A lifting linkage needs nine identical overhung pins per robot, so 4,500 a year. Each is pressed once, on the bench, into a 16 mm reamed hole, with a 0.5 mm chamfer at its mouth, in a 12 mm steel plate and must stay there.

Distances are from the plate's entry face. The plate ends at 12. Then come 0.4 of play, a 1 mm bush flange, a bar 12 thick with a dry bush of 16 bore, 0.4 more play and a 2 mm shim, so a DIN 471 circlip for a 16 mm shaft has to hold at 27.8. Plate and bar are rolled and may each be 0.9 over size; the shim is chosen at assembly to leave the play. In one place the entry side is a counterbore 23 across and 6 deep, and nothing may stand out of it. There a gearbox flange reaches over the counterbore's edge, 3.5 above its floor, and the pin must stay clear of it.

The worst pin carries 2.2 kN at the middle of the bar, while the bush turns on it. There is no grease.

One pin has to be tight in its plate and free in its bush, although both holes are 16 mm. So it has two diameters: 16.03 mm over the first 12 mm for the press fit, then 15.96 mm for running. The smaller part passes through the plate's hole without being scraped.

A head 22 across and 3 thick stops it at the right depth and fits inside the counterbore, 0.5 mm clear of the gearbox flange. The circlip groove, 15.2 mm across and 1.1 wide, starts at 27.8, and the pin ends at 31 mm with a small chamfer.

The load acts 7.4 mm outside the plate: 2.2 kN × 7.4 mm = 16 N·m, which gives 41 MPa in a 16 mm pin. Strength is ample; wear in the dry bush is what counts. C45 can be hardened where the bush runs and then ground. Turning suits the steps and the groove at this quantity.

The model, in FreeCAD:

```python
"""Link pin."""

import FreeCAD as App
import Part
from FreeCAD import Vector

THICK = 12
PIN_D, PIN_HEAD, PIN_GROOVE, PIN_L = 16, (22, 3), (15.2, 1.1), 31
PIN_BUSH = (16, 18, 12, 24, 1)
PLAY, PRESS, RUN = 0.4, 0.03, 0.04  # along a shaft; tight on a diameter; loose on a diameter
PIN_SHIM = (16, 22, 2)


def turned(*points):
    """A solid of revolution about z through (diameter, z) points."""
    profile = [Vector(d / 2, 0, z) for d, z in points]
    face = Part.Face(Part.makePolygon(profile + profile[:1]))
    return face.revolve(Vector(0, 0, 0), Vector(0, 0, 1), 360)


PIN_GRIP = 2 * THICK + PIN_BUSH[4] + PIN_SHIM[2] + 2 * PLAY
head = PIN_HEAD
steps = [(PIN_D + PRESS, THICK), (PIN_D - RUN, PIN_GRIP)]
groove = (PIN_GROOVE[0], PIN_GRIP, PIN_GROOVE[1])
length = PIN_L

d = steps[-1][0]
points, start = [(0, -head[1]), (head[0] - 1, -head[1]), (head[0], 0.5 - head[1]), (head[0], 0)], 0
for size, end in steps[:-1]:
    points, start = points + [(size, start), (size, end)], end
root, at, width = groove

result = turned(
    *points,
    (d, start),
    (d, at),
    (root, at),
    (root, at + width),
    (d, at + width),
    (d, length - 0.6),
    (d - 1.2, length),
    (0, length),
)
Part.show(result)
```
